Robot fingers get knocked. Each one should come off its palm unharmed and go back on by hand. Design the root piece between palm and first phalanx. Datum: the middle of the palm's seat, z along the finger, grip side toward -y.
- Palm seat: two 7 × 3 mm magnets at x = ±3.6, y = 1, flush with the seat, and two cones at x = ±4.4, y = -4.4, 2.6 mm wide at the foot and 1.3 mm high.
- A 0.8 mm cord comes through the seat at x = 0, y = -3.5, pulling 47 N, or 141 N stalled.
- Hinge axis along x at y = 0, z = 12, with a pin of 2 × 16 mm. The phalanx's tongue is 10 mm wide with a 5.9 mm radius, and bends 90° toward -y from straight. The phalanx itself is 16.6 mm wide and, when straight, lies from y = -6.7 to 5.6; at the back, the shoulders beside its tongue stand 3.6 mm past the axis.
- Hinge spring: 0.5 mm wire, with a leg 8 mm long running down from the axis at x = -2.3, y = 1.7.
- Fingers stand 20.5 to 21 mm apart.
- Quantity: 240 a year.

To let go under a blow and find its place again, the piece holds two magnets of its own, bonded in 7.15 mm pockets opposite the palm's. Two conical sockets with 0.1 mm of play slip over the cones and stop it twisting. The cord passes close to the magnets, so gripping pulls the base onto its seat.

It is sintered in PA12, standing on the seat. The foot is 19.8 mm wide, just inside the spacing, and narrows to the finger's width at the hinge. There two 3 mm ears leave 10.6 mm for the tongue. The pin is pressed into a reamed 1.95 mm seat; 141 N on both ears gives about 15 MPa. The ears end 3.6 mm past the pin, and their back edges stop the phalanx at straight, while the grip side is cut away for the quarter turn.

The cord's way is 1.6 mm wide with lips of 4 mm radius, tumbled smooth. A 1.2 mm hole with a funnel takes the spring's leg.

The model, in CadQuery:

```python
"""Finger base."""

import math
import cadquery as cq

SIDES = (-1, 1)
GAP = 0.3  # running gap between sintered faces
NYLON_PRESS = 0.05  # of a steel pin or ring in a sintered seat
LEAD = 0.3  # lead-in of bores and shaft ends
MAGNET_D, MAGNET_T, MAGNET_X, MAGNET_Y = 7, 3, 3.6, 1  # N52; a seat's two pairs hold with 30 N
TENDON_HOLE = 1.6
EYE_RADIUS, SEAT_FLARE, FORK_FLARE = 4, 20, 35  # the lips on which a tendon slides, and how many degrees they turn at a digit's seat and in a fork
FINGER_HALF, BELLY, BACK, FULLNESS = 8.3, -6.7, 5.6, 2.5
BASE_L = 12
PIN_D = 2
PIN_L = 16
TONGUE_HALF, TONGUE_R, TONGUE_CROWN, EAR_R = 5, 5.9, 0.8, 3.6
SEAT_TENDON_Y = -3.5
SPRING_WIRE, SPRING_COILS = 0.5, 9
SPRING_R = 1.7
COIL_GAP = 0.02
FORK_LEG = 8
LEG_HOLE = 1.2
LEG_FUNNEL = 2.4
FORK_FLOOR = 3.2
EAR_FOOT = (-5.3, -8)  # y, z from the pin
BASE_BEVEL = [(-9.4, 0.2), (-6.6, BASE_L + BELLY), (-12, BASE_L + BELLY), (-12, 0.2)]
BASE_SCOOP, BASE_CRESCENT, BASE_RIB, BASE_RIB_LEAN = ((0, -9.5, 0.4), (9, 2.3, 4.6)), ((0, 8.3, 2.6), (5.5, 1.2, 1.6)), ((6.6, -6.1, 4.8), (1.3, 1.6, 4.6)), 13
KEY_X, KEY_Y, KEY_D, KEY_TIP, KEY_H, KEY_PLAY = 4.4, -4.4, 2.6, 1.3, 1.3, 0.1  # two cones keep a digit from twisting, and find its seat again
BASE_ROWS = [(0, 9.9, -8.5, 7.8, 3.6), (3, 9.7, -7.9, 7.6, 3.3), (7, 8.9, -7.1, 6.6, 2.9), (11, 8.3, -6.7, 5.7, 2.5), (BASE_L + 5, 8.1, -6.7, 5.6, 2.5)]
FORK_Z = BELLY - GAP


def peg(at, way, d, length):
    """A round boss or hole that starts at a point."""
    return cq.Workplane(obj=cq.Solid.makeCylinder(d / 2, length, cq.Vector(*at), cq.Vector(*way)))


def taper(at, way, d0, d1, length):
    return cq.Workplane(obj=cq.Solid.makeCone(d0 / 2, d1 / 2, length, cq.Vector(*at), cq.Vector(*way)))


def eye(y, length, flares, radius=EYE_RADIUS, out=0.5):
    """A straight way in which a tendon slides. Each mouth flares on the radius by so many degrees, and runs out as a cone."""
    r = TENDON_HOLE / 2
    a, b = (math.radians(flare) for flare in flares)
    mouth_a, mouth_b = (r + radius * (1 - math.cos(t)) for t in (a, b))
    return (
        cq.Workplane("XZ", origin=(0, y, 0))
        .moveTo(0, -out)
        .lineTo(mouth_a + out * math.tan(a), -out)
        .lineTo(mouth_a, 0)
        .tangentArcPoint((r, radius * math.sin(a)), relative=False)
        .lineTo(r, length - radius * math.sin(b))
        .tangentArcPoint((mouth_b, length), relative=False)
        .lineTo(mouth_b + out * math.tan(b), length + out)
        .lineTo(0, length + out)
        .close()
        .revolve(360, (0, 0, 0), (0, 1, 0))
    )


def egg(half_axes):
    a, b, c = half_axes
    ball = cq.Solid.makeSphere(1, angleDegrees1=-90, angleDegrees2=90)
    return cq.Workplane(obj=ball.transformGeometry(cq.Matrix([[a, 0, 0, 0], [0, b, 0, 0], [0, 0, c, 0]])))


def eased(rows, count):
    """Rows at even steps, on curves through the given ones that never overshoot them."""
    steps = [math.hypot(b[0] - a[0], max(abs(v - u) for u, v in zip(a[1:4], b[1:4]))) for a, b in zip(rows, rows[1:])]
    rates = [[(v - u) / h for u, v in zip(a, b)] for a, b, h in zip(rows, rows[1:], steps)]
    slopes = [rates[0], *([2 * p * q / (p + q) if p * q > 0 else 0 for p, q in zip(a, b)] for a, b in zip(rates, rates[1:])), rates[-1]]
    out = []
    for i in range(count):
        s, k = i * sum(steps) / (count - 1), 0
        while k < len(steps) - 1 and s > steps[k]:
            s, k = s - steps[k], k + 1
        t, h = s / steps[k], steps[k]
        out.append([(1 + 2 * t) * (1 - t) ** 2 * a + t * (1 - t) ** 2 * h * p + t * t * (3 - 2 * t) * b + t * t * (t - 1) * h * q
                    for a, b, p, q in zip(rows[k], rows[k + 1], slopes[k], slopes[k + 1])])
    return out


def on_oval(z, half, y0, y1, fullness, degrees):
    """A point of a full oval, counted round from the middle of its -y side."""
    c, s = math.cos(math.radians(degrees)), math.sin(math.radians(degrees))
    r = (abs(s) ** fullness + abs(c) ** fullness) ** (-1 / fullness)
    return cq.Vector(half * r * s, (y0 + y1) / 2 - (y1 - y0) / 2 * r * c, z)


def oval(*row):
    points = [on_oval(*row, 180 + 15 * k) for k in range(24)]
    return cq.Wire.assembleEdges([cq.Edge.makeSpline(points, periodic=True, parameters=list(range(25)))])


def flowing(rows, count):
    """A smooth body through oval rows."""
    return cq.Workplane(obj=cq.Solid.makeLoft([oval(*row) for row in eased(rows, count)]))


def leg_hole(z):
    """A point on the hole of the spring's leg in the fork; the leg bears on the back of its hole."""
    return -SPRING_COILS * (SPRING_WIRE + COIL_GAP) / 2, SPRING_R + (SPRING_WIRE - LEG_HOLE) / 2, z


def barrel(play):
    """The tongue's crowned end, about the pin."""
    half, radius = TONGUE_HALF + play, TONGUE_R + play
    return (
        cq.Workplane("XZ")
        .moveTo(-half, 0)
        .lineTo(-half, radius - TONGUE_CROWN)
        .threePointArc((0, radius), (half, radius - TONGUE_CROWN))
        .lineTo(half, 0)
        .close()
        .revolve(360, (0, 0, 0), (1, 0, 0))
    )


def fork():
    """The waste around the two ears of a hinge, with a pin pressed in at the origin, cut away on the gripping side for a quarter turn."""
    inner = TONGUE_HALF + GAP
    sweep = cq.Solid.extrudeLinear(oval(0, FINGER_HALF + 0.5, FORK_Z, BACK, FULLNESS + 0.3), [], cq.Vector(0, 0, 14))
    above = (
        cq.Workplane("YZ")
        .moveTo(-14, 0)
        .lineTo(-EAR_R, 0)
        .lineTo(-EAR_R, 0.1)
        .tangentArcPoint((-0.1, EAR_R), relative=False)
        .lineTo(14, EAR_R)
        .lineTo(14, 14)
        .lineTo(-14, 14)
        .close()
        .extrude(12, both=True)
    )
    waste = cq.Workplane(obj=sweep).rotate((0, 0, 0), (1, 0, 0), 90).union(above)
    for x in (-12, inner):
        ear = (
            cq.Workplane("YZ", origin=(x, 0, 0))
            .moveTo(*EAR_FOOT)
            .lineTo(-EAR_R, 0)
            .lineTo(-EAR_R, 0.1)
            .tangentArcPoint((-0.1, EAR_R), relative=False)
            .lineTo(1, EAR_R)
            .lineTo(1, EAR_FOOT[1])
            .close()
            .extrude(12 - inner)
        )
        waste = waste.cut(ear)
    waste = (
        waste.union(barrel(GAP))
        .union(cq.Workplane().box(2 * inner, 13, 12 + FORK_FLOOR, centered=(True, False, False)).translate((0, -1, -FORK_FLOOR)))
        .union(cq.Workplane().box(2 * inner, 14, 13, centered=(True, False, False)).translate((0, -14, -1)))
        .union(peg((-12, 0, 0), (1, 0, 0), PIN_D - NYLON_PRESS, 24))
    )
    for s in SIDES:
        lead_in = (
            cq.Workplane("XZ")
            .polyline([(s * (inner - LEAD), EAR_R - 3 * LEAD), (s * (inner + 3 * LEAD), EAR_R + LEAD), (s * (inner - LEAD), EAR_R + LEAD)])
            .close()
            .extrude(9, both=True)
        )
        waste = waste.union(taper((s * (PIN_L / 2 - LEAD), 0, 0), (s, 0, 0), PIN_D - NYLON_PRESS, PIN_D + 1.2, 1.2)).union(lead_in)
    return (
        waste.union(peg(leg_hole(0), (0, 0, -1), LEG_HOLE, FORK_LEG + 1.5))
        .union(taper(leg_hole(-TONGUE_R - 0.7), (0, 0, 1), LEG_HOLE, 2 * LEG_FUNNEL - LEG_HOLE, 1.4))
    )


def magnet_seat(body):
    """Pockets for two magnets, and the sockets of two cones."""
    up, d, depth, lead = (0, 0, 1), MAGNET_D + 0.15, MAGNET_T + 0.1, 0.15
    for s in SIDES:
        at = (s * MAGNET_X, MAGNET_Y, 0)
        body = (
            body.cut(peg(at, up, d, depth))
            .cut(taper(at, up, d + 2 * lead, d, lead))
            .cut(taper((s * KEY_X, KEY_Y, 0), up, KEY_D + 2 * KEY_PLAY, KEY_TIP, KEY_H + 2 * KEY_PLAY))
        )
    # no thin web between the pockets
    return body.cut(cq.Workplane().box(MAGNET_X, MAGNET_X, depth).translate((0, MAGNET_Y, depth / 2)))


base = flowing(BASE_ROWS, 9)
(x, y, z), half_axes = BASE_RIB
for s in SIDES:
    rib = (
        egg(half_axes)
        .rotate((0, 0, 0), (0, 0, 1), 90)
        .rotate((0, 0, 0), (1, 0, 0), -BASE_RIB_LEAN)
        .translate((s * x, y, z))
    )
    base = base.union(rib)

base = magnet_seat(base.cut(fork().translate((0, 0, BASE_L))))
base = base.cut(eye(SEAT_TENDON_Y, BASE_L + FORK_Z, (SEAT_FLARE, FORK_FLARE)))
base = base.cut(cq.Workplane("YZ").polyline(BASE_BEVEL).close().extrude(TONGUE_HALF + GAP, both=True))
for at, half_axes in (BASE_SCOOP, BASE_CRESCENT):
    base = base.cut(egg(half_axes).translate(at))

result = base
```
